- Drives one rubber track of a robot on wet glass, at 120 rpm with 20 N m at peak; the belt's two runs pull 700 N.
- Belt: T10 profile, 1,250 long, 80 wide, with a guide rib 10 wide and 6 high along its middle. It runs to an equal pulley 505 away.
- Datum: the belt's middle plane, outward positive.
- Shaft: 19.97 diameter from a shoulder at -9 to its end at 23. Circlip against a face at 19. Key 6 x 6 x 22, centred at 5, sunk 3.5.
- A fixed seal housing, 42 in diameter, surrounds the shaft as far as -11.5. Its seal should be sheltered from spray.
- 600 a year.

The belt and the axle distance fix the tooth count: (1,250 - 2 x 505) / 10 = 24. Toothed bar of 6061-T6 comes with that profile, so the pulley is sawn to 80 long and turned in soft jaws, and no teeth are cut.

The hub runs from -9 to 19, between shoulder and circlip. At peak the key carries 20 N m / 10 mm = 2,000 N. On 16 mm of straight length and 2.5 mm of height that is 50 MPa, well within 6061-T6. The keyway is broached through.

Inboard, a cup of 48 bore reaches over the seal housing with 3 mm all round and shrouds the seal. Outboard, a 58 bore takes weight out and gives access to the circlip. It leaves 5.5 mm of metal under the tooth gaps.

A groove 12 wide, turned down to a diameter of 61, clears the rib by 1 mm a side and 0.8 below. It lies over the solid hub, where the depth costs no strength.

The part in CadQuery (millimetres):

```python
"""Drive pulley."""

import math
import cadquery as cq

HULL_X = 212
TRACK_X = 282
TRACK_W = 80
T10, T10_LAND, T10_TOOTH, T10_ROOT, T10_TIP = 10, 0.925, 2.5, 5.3, 3.5
PULLEY_TEETH = 24
PITCH_R = PULLEY_TEETH * T10 / (2 * math.pi)
PULLEY_D = 2 * (PITCH_R - T10_LAND) - 0.05
PULLEY_CUP = 58
RIB_GROOVE_W = 12
PULLEY_GROOVE_D = 61
SEAL_NOSE = 42
DRIVE_HUB = (61, 89)
PULLEY_KEY_W, PULLEY_KEY_HUB = 6, 2.8  # DIN 6885 A; width, and depth in the hub


def polar(centre, r, degrees):
    return centre[0] + r * math.cos(math.radians(degrees)), centre[1] + r * math.sin(math.radians(degrees))


def pulley_teeth():
    """The outline of T10 toothed bar, with a gap on +x."""
    top, floor = PULLEY_D / 2, PULLEY_D / 2 - T10_TOOTH - 0.2
    gap = [(top, -T10_ROOT / 2 - 0.4), (floor, -T10_TIP / 2 - 0.2), (floor, T10_TIP / 2 + 0.2), (top, T10_ROOT / 2 + 0.4)]
    return [polar((0, 0), r, k * 360 / PULLEY_TEETH + math.degrees(a / r)) for k in range(PULLEY_TEETH) for r, a in gap]


PULLEY_HUB = [HULL_X + z - TRACK_X for z in DRIVE_HUB]
BORE_D = 20
SEAL_CUP = SEAL_NOSE + 6
EDGE = 0.5  # chamfer on the standing corners of the bore

# (diameter, z) along the bore
DRIVE_PULLEY_BORE = [
    (SEAL_CUP + 2 * EDGE, -TRACK_W / 2),  # the inner cup shrouds the seal
    (SEAL_CUP, -TRACK_W / 2 + EDGE),
    (SEAL_CUP, PULLEY_HUB[0]),
    (BORE_D + 2 * EDGE, PULLEY_HUB[0]),
    (BORE_D, PULLEY_HUB[0] + EDGE),
    (BORE_D, PULLEY_HUB[1] - EDGE),
    (BORE_D + 2 * EDGE, PULLEY_HUB[1]),
    (PULLEY_CUP, PULLEY_HUB[1]),
    (PULLEY_CUP, TRACK_W / 2 - EDGE),
    (PULLEY_CUP + 2 * EDGE, TRACK_W / 2),
]

groove = (
    cq.Workplane("XY")
    .workplane(offset=-RIB_GROOVE_W / 2)
    .circle(PULLEY_D / 2 + 1)
    .circle(PULLEY_GROOVE_D / 2)
    .extrude(RIB_GROOVE_W)
)

bore = (
    cq.Workplane("XZ")
    .polyline([(0, -TRACK_W / 2), *((d / 2, z) for d, z in DRIVE_PULLEY_BORE), (0, TRACK_W / 2)])
    .close()
    .revolve(360, (0, 0, 0), (0, 1, 0))
)

keyway = cq.Workplane("XY").box(
    BORE_D / 2 + PULLEY_KEY_HUB, PULLEY_KEY_W, TRACK_W, centered=(False, True, True)
)

pulley = (
    cq.Workplane("XY")
    .polyline(pulley_teeth())
    .close()
    .extrude(TRACK_W / 2, both=True)
    .cut(groove)
    .cut(bore)
    .cut(keyway)
)

result = pulley
```
